- Emergency stop of a robotic mower, pressed by hand from any side; must be seen and found at once.
- Datum: floor of its pocket, z 0, at the pocket's centre (mm).
- Pocket: 46.5 × 68.5 at the floor, widening upward. The panel round it is crowned: z 14.4 abreast of the centre, 16.8 at the end at y −34, 10.7 at the end at y +34.
- Four pads, 1.5 high, at x ±23, y ±6, stop the key after 2.5 of travel.
- Two guide tubes, bore 5.8, at y ±20, end at z −8. Flange-head screws, 2.9 × 6.5, go in from below and keep the key in.
- Two springs, 8.6 outside and 7.2 inside, stand on the floor round the tubes' mouths: 5.9 N together at 21.5 long, 8.5 N at 19.
- A magnet, 6 × 3, at the centre, its face at z 3 at rest, works sensors under the closed floor.
- Sun, rain, grit. 60,000 a year.

It has to stay red in the sun for years, so it is ASA, coloured through and moulded.

The key is a hollow cap, 46 × 68 mm, with 0.25 mm of play to the pocket. Its top stands at z 23.5, 9 mm above the panel at the middle, 6.7 mm at one end and 12.8 mm at the other, so a flat hand finds it. A 4 mm chamfer, rounded off, leaves no sharp edge. Walls and roof are 2 mm.

Two pins guide it. They are 5.2 mm at the tip and thicken with draft, yet keep at least 0.3 mm of play on the diameter in the tubes, so fine grit doesn't jam them. The springs sit round the pins and push on the roof at z 21.5, which gives 5.9 N at rest and 8.5 N when pressed.

The lower edge rests at z 4 and lands on the pads after 2.5 mm. The magnet's tube stands 1 mm lower than that edge, to bring the magnet near its sensors, and still stops 0.5 mm above the floor.

The model, in CadQuery:

```python
"""Stop key. It works its sensors by a magnet, through the floor of its pocket.

x and y start at the pocket's centre; z counts from the ground under the mower, so the pocket's floor, z 0 in the brief, is at 257 here.
"""

import math
import cadquery as cq

DRAFT = 0.8  # degrees, on moulded walls
THIN_R = 1
SMALL = (2.9, 2.3, 3.2, 6)
STOP_SIZE = (46, 68, 9)
STOP_TOP = 280.5
STOP_FOOT_Z = 261
STOP_PIN_PITCH = 40
STOP_TUBE = (5.8, 9.6, 249)
STOP_SCREW = 6.5


def slope(degrees=DRAFT):
    return math.tan(math.radians(degrees))


def outline(inset=0):
    """The key's rounded rectangle, moved inward by inset."""
    length, width, r = STOP_SIZE
    return cq.Sketch().rect(length - 2 * inset, width - 2 * inset).vertices().fillet(r - inset)


def prism(z0, z1, draft=DRAFT, inset=0):
    """The outline at z0, drawn to z1 and narrowing on the way."""
    high = z1 - z0
    top = outline(inset + high * slope(draft)).moved(cq.Location(cq.Vector(0, 0, high)))
    return cq.Workplane("XY", origin=(0, 0, z0)).placeSketch(outline(inset), top).loft(ruled=True)


def turned(points):
    """Half a section (radius, z), revolved."""
    return cq.Workplane("XZ").polyline(points).close().revolve(360, (0, 0), (0, 1))


def cone(z0, z1, d, draft=DRAFT):
    """A round of diameter d at z0 that narrows toward z1."""
    return turned([(0, z0), (d / 2, z0), (d / 2 - (z1 - z0) * slope(draft), z1), (0, z1)])


def pilot(mouth, screw, depth, reach):
    """The hole of a thread-forming screw; past the screw's reach it has draft."""
    r = screw[1] / 2
    end = r - (depth - reach) * slope(1)
    return turned([(0, mouth - 0.01), (r, mouth - 0.01), (r, mouth + reach), (end, mouth + depth), (0, mouth + depth)])


def level(*heights):
    """Picks the edges centred at these heights."""
    return lambda edge: any(abs(edge.Center().z - z) < 0.1 for z in heights)


def stop_pins():
    return [(0, s * STOP_PIN_PITCH / 2) for s in (1, -1)]


foot, roof, tip = STOP_FOOT_Z, STOP_TOP - 2, STOP_TUBE[2]

key = prism(foot, STOP_TOP, 1).faces(">Z").edges().chamfer(4)
key = key.edges().filter(level(STOP_TOP, STOP_TOP - 4)).fillet(3)

room = prism(foot, roof - 3, 1, 2).union(prism(roof - 3, roof, 45, 2 + (roof - 3 - foot) * slope(1)))
room = room.edges().filter(level(roof - 3, roof)).fillet(2 * THIN_R)
key = key.cut(room)

# Guide pins, whose screws keep it in, and the tube that holds the magnet
for x, y in stop_pins():
    key = key.union(cone(tip, roof, STOP_TUBE[0] - 0.6, -DRAFT).translate((x, y, 0)))
key = key.union(cone(foot - 1, roof, 8.8, -DRAFT))
key = key.edges("%CIRCLE").filter(level(roof)).filter(lambda edge: edge.IsClosed()).fillet(THIN_R / 2)  # the springs sit outside this radius

key = key.cut(cq.Workplane("XY", origin=(0, 0, foot - 2)).circle(6.1 / 2).extrude(4))
key = key.cut(cone(foot + 2, roof, 5.2).faces(">Z").edges().fillet(THIN_R))
for x, y in stop_pins():
    key = key.cut(pilot(tip, SMALL, 23, STOP_SCREW + 0.5).translate((x, y, 0)))

result = key
```
